On a manual wafer probe station, a split clamp on the lift lever's shaft keeps the needle platform up. Springs give the clamp its normal drag, and this screw lets the user squeeze it harder with bare fingers, to about 500 N. Measured down from the top of the clamp's upper ear, a 5.5 mm hole runs through 7.4 mm of ear, a 3.2 mm slit follows, and the lower ear is tapped M5 from 10.6 to 22 mm. A fixed housing covers the clamp: its top lies 14 mm above the ear and has an 8.5 mm hole in line with the thread. We need 60 a year, for laboratories at 15 to 30 °C.

The screw has to press on the clamp and not on the housing above it. So an 8 mm neck passes through the housing's hole and bears on the ear, and the knob starts 19 mm up, 5 mm clear of the housing.

For 500 N an M5 thread takes about 0.2 x 500 N x 5 mm = 0.5 N·m. On the 21 mm knurled grip that is 24 N each from thumb and finger. The thread ends 20 mm below the shoulder: 9.4 mm of it lies in the lower ear, and the tip stays 2 mm short of the end of the tapping.

The thinnest section is the 3.8 mm relief under the shoulder, where 500 N / 11.3 mm² = 44 MPa. Brass carries that, and it turns, knurls and threads quickly from bar, which suits 60 a year. Nickel plating protects it from fingers. The knob's top edge is rounded to 6 mm in a second chucking.

The model, in CadQuery:

```python
"""Lock screw. Its grip is knurled below the dome."""

import cadquery as cq

LOCK_KNOB_D = 23
LOCK_NECK = 8
LOCK_THREAD = (-20, -2)
LOCK_GRIP, LOCK_TOP, LOCK_DOME = (19, 25), 33, 6  # from the shoulder that bears on the clamp's upper ear

tip, relief = LOCK_THREAD
screw = (
    cq.Workplane("XZ")
    .moveTo(0, tip)
    .lineTo(4 / 2, tip)
    .lineTo(5 / 2, tip + 0.5)
    .lineTo(5 / 2, relief)
    .lineTo(3.8 / 2, relief)
    .lineTo(3.8 / 2, 0)
    .lineTo(LOCK_NECK / 2, 0)
    .lineTo(LOCK_NECK / 2, LOCK_GRIP[0])
    .lineTo((LOCK_KNOB_D - 2) / 2, LOCK_GRIP[0])
    .lineTo((LOCK_KNOB_D - 2) / 2, LOCK_GRIP[1])
    .lineTo(LOCK_KNOB_D / 2, LOCK_GRIP[1] + 1)
    .lineTo(LOCK_KNOB_D / 2, LOCK_TOP - LOCK_DOME)
    .tangentArcPoint((-LOCK_DOME, LOCK_DOME), relative=True)
    .lineTo(0, LOCK_TOP)
    .close()
    .revolve(360, (0, 0, 0), (0, 1, 0))
)

result = screw
```
